Both axes of a small camera turn by a toothed belt, and this is the driven pulley: two per camera, 40,000 a year.

It sits on a steel collar, 24 mm across, whose face is zero. A 12 mm shoulder rises through the middle. On a 9 mm radius the collar has three screw heads, 4.75 mm wide and 2 mm high; 30° on from each a 2.5 mm hole, 2.5 mm deep; and 60° on an M2 thread.

The belt is MXL, 2.032 mm pitch and 3.2 mm wide, centred at 4.05 mm. The ratio is 4.5:1 from a 16-tooth pulley, which guides the belt's outer edge. A bearing hub of 23 mm diameter starts at 4.5 mm, a fixed sheet lies at 6.5 mm, and a wall leaves 25.7 mm of radius.

An optical fork straddles radius 16 mm, from 3.6 mm up. It must tell which half of the turn the axis is in. The torque is 157 N mm, in both directions, without play.

4.5 × 16 gives 72 teeth and a tip diameter of 46 mm, which fits inside the wall. Moulded acetal suits the fine teeth and runs quietly with the belt.

The bearing hub takes up the middle, so the pulley is a dish. A 2 mm web lies on the collar, and the toothed rim stands round the hub, up to 6 mm. The teeth are 3.9 mm wide for the 3.2 mm belt. A flange on the collar's side, 1.5 mm beyond the teeth, guides the edge that the motor pulley leaves free.

Screws alone could shift in their clearance holes. Three moulded pegs, 0.08 mm larger than the collar's holes, are pressed in and take the torque: 157 / (3 × 9) = 6 N each. Three M2 screws only hold the pulley down. Slots clear the collar's own screw heads.

A wall on radius 16 mm runs round half the dish and passes through the fork. Its edge marks home, and its presence gives the direction.

The model, in CadQuery:

```python
"""Large pulley. z = 0 is the collar's underside, COLLAR_T below the face that the brief calls zero."""

from math import pi, radians, tan
import cadquery as cq

DRAFT = 1
COLLAR_T = 2.5
SHOULDER_D = 12
BOLT_R = 9
M2_CLEAR = 2.3
PEG_D = 2.5
PEG_L = 2.2
PEG_FIT = 0.08
LEAD_IN = 0.3
PITCH = 2.032
CORD = 0.254
TOOTH_H = 0.65
LARGE = 72
WEB_AT, TEETH_AT, TEETH_W, VANE_R = 4.5, 4.6, 3.9, 16
BOLTS, PULLEY_BOLTS, PEGS = 90, 30, 0  # angle of the first of three


def slope(angle):
    return tan(radians(angle))


def tip_r(teeth):
    return teeth * PITCH / (2 * pi) - CORD


def turned(*corners, arc=360):
    """The outline through corners (r, z), revolved about z."""
    return cq.Workplane("XZ").polyline(corners).close().revolve(arc, (0, 0, 0), (0, 1, 0))


def boss(d, height):
    """A drafted post with its tip on z = 0 and its root at z = height."""
    return turned((0, 0), (d / 2, 0), (d / 2 + height * slope(DRAFT), height), (0, height))


def toothed(teeth, width):
    gap = (
        cq.Workplane("XY")
        .polyline([(-TOOTH_H, -0.38), (0.1, -0.65), (0.1, 0.65), (-TOOTH_H, 0.38)])
        .close()
        .extrude(width)
        .val()
    )
    gaps = (
        cq.Workplane("XY")
        .polarArray(tip_r(teeth), 0, 360, teeth)
        .eachpoint(lambda loc: gap.moved(loc), True)
    )
    return cq.Workplane("XY").circle(tip_r(teeth)).extrude(width).cut(gaps)


depth = TEETH_AT + TEETH_W - WEB_AT
collar_top = cq.Workplane("XY", origin=(0, 0, COLLAR_T))

web = (
    collar_top.circle(tip_r(LARGE) + 1.5)
    .circle(SHOULDER_D / 2 + 0.1)
    .polarArray(BOLT_R, PULLEY_BOLTS, 360, 3)
    .circle(M2_CLEAR / 2)
    .extrude(TEETH_AT - COLLAR_T)
)

# room for the heads of the pivot's own screws
head_slots = (
    cq.Workplane("XY", origin=(0, 0, COLLAR_T))
    .polarArray(BOLT_R - 2, BOLTS, 360, 3)
    .slot2D(4 + 5.5, 5.5)
    .extrude(TEETH_AT - COLLAR_T)
)

home_vane = turned(
    (VANE_R - 0.6, 0), (VANE_R + 0.6, 0), (VANE_R + 0.5, depth), (VANE_R - 0.5, depth), arc=180
)

# pressed into the collar, they carry the torque without play
pegs = (
    cq.Workplane("XY", origin=(0, 0, COLLAR_T))
    .polarArray(BOLT_R, PEGS, 360, 3)
    .circle((PEG_D + PEG_FIT) / 2)
    .extrude(-PEG_L)
    .faces("<Z")
    .chamfer(LEAD_IN)
)

result = (
    web.cut(head_slots)
    .union(toothed(LARGE, TEETH_W).translate((0, 0, TEETH_AT)))
    .cut(boss(2 * tip_r(LARGE) - 4.6, depth).translate((0, 0, WEB_AT)))
    .union(home_vane.translate((0, 0, WEB_AT)))
    .union(pegs)
)
```
